A cabinet's hood needs a closing panel at each end, and each panel carries a cooling fan. That makes 80 panels a year.

The opening is 740 mm wide and 220 mm high, between frame members 40 mm deep. The panel's face lies flush with their outer faces. Measure from the opening's centre: M5 screws go up and down into slots in the upper and lower members, at 220 mm left and right, and 20 mm behind the outer face.

The fan sits at the centre, behind the panel. It is 120 mm square and 25 mm thick, weighs 220 g, and has M4 threads on a 105 mm square and a 115 mm air passage. Its finger guard goes on the outside, held by the same screws. The panel needs a place for an M4 earth stud. The frame is bolted up by hand, so expect its openings to vary a little. Indoor use, seen by customers.

The screws enter from inside the panel's edges, so it has to be a shallow pan rather than a flat sheet. I make it from 1.5 mm DC01, laser-cut, folded on a brake and powder coated. No press tool is worth buying for 80 a year.

The four edges fold back 30 mm, which puts the screw holes, 20 mm behind the face, well inside the flange. The corners are relieved so that the bends don't meet. The folds also stiffen the sheet round the fan.

The pan is 1.5 mm smaller than the opening each way, at 738.5 x 218.5 mm. It stands on the lower member, and the gap at the top is shimmed at the screws, so a slightly tight frame still accepts it. The holes are 5.5 mm.

The fan gets a 115 mm opening, equal to its own passage, and four 4.5 mm holes. A 4 mm hole in one end flange takes the earth stud.

The model, in CadQuery:

```python
"""Hood side panel.

The origin is the opening's centre, on the panel's outer face. z points into the hood, and y points down.
"""

import cadquery as cq

CLEAR = {3: 3.4, 4: 4.5, 5: 5.5, 6: 6.6, 8: 9, 10: 11}
DEPTH = 900
HEIGHT = 1680
CELL = 40  # profile series 40, slot 8
HOOD_Z = 1300
EAVES_Z = HEIGHT - CELL
SHORT = DEPTH - 4 * CELL
SHEET = 1.5
PAN_DEEP = 30
PAN_PLAY = 1.5  # a fixed panel stands on one rail, and is shimmed to the other
HOOD_SIDE_H = EAVES_Z - HOOD_Z - 3 * CELL
SHORT_FIXINGS = (-220, 220)
FAN_HOLES = 52.5
FAN_BORE = 115


def channel(plane, y, w, length, deep, t):
    """A sheet with two opposite edges folded up, in square bends of inner radius t."""
    return (
        cq.Workplane(plane, origin=(0, y, 0))
        .moveTo(-w / 2, deep)
        .lineTo(-w / 2, 2 * t)
        .tangentArcPoint((2 * t, -2 * t))
        .lineTo(w / 2 - 2 * t, 0)
        .tangentArcPoint((2 * t, 2 * t))
        .lineTo(w / 2, deep)
        .lineTo(w / 2 - t, deep)
        .lineTo(w / 2 - t, 2 * t)
        .tangentArcPoint((-t, -t))
        .lineTo(-w / 2 + 2 * t, t)
        .tangentArcPoint((-t, t))
        .lineTo(-w / 2 + t, deep)
        .close()
        .extrude(length / 2, both=True)
    )


def pan(w, h, deep, t=SHEET, y=0):
    """A sheet on z = 0 with four edges folded up and relieved corners."""
    return channel("XZ", y, w, h - 6 * t, deep, t).union(
        channel("YZ", y, h, w - 6 * t, deep, t)
    )


def fixed_panel(w, h, fixings):
    fixing_holes = (
        cq.Workplane("XZ")
        .pushPoints([(x, CELL / 2) for x in fixings])
        .circle(CLEAR[5] / 2)
        .extrude(h, both=True)
    )
    # for the earth stud
    earth_hole = cq.Workplane("YZ").center(0, CELL / 2).circle(4 / 2).extrude(w)
    return (
        pan(w - PAN_PLAY, h - PAN_PLAY, PAN_DEEP, y=PAN_PLAY / 2)
        .cut(fixing_holes)
        .cut(earth_hole)
    )


def fan_opening():
    return (
        cq.Workplane("XY")
        .circle(FAN_BORE / 2)
        .extrude(SHEET)
        .rarray(2 * FAN_HOLES, 2 * FAN_HOLES, 2, 2)
        .circle(CLEAR[4] / 2)
        .extrude(SHEET)
    )


panel = fixed_panel(SHORT, HOOD_SIDE_H, SHORT_FIXINGS).cut(fan_opening())

result = panel
```
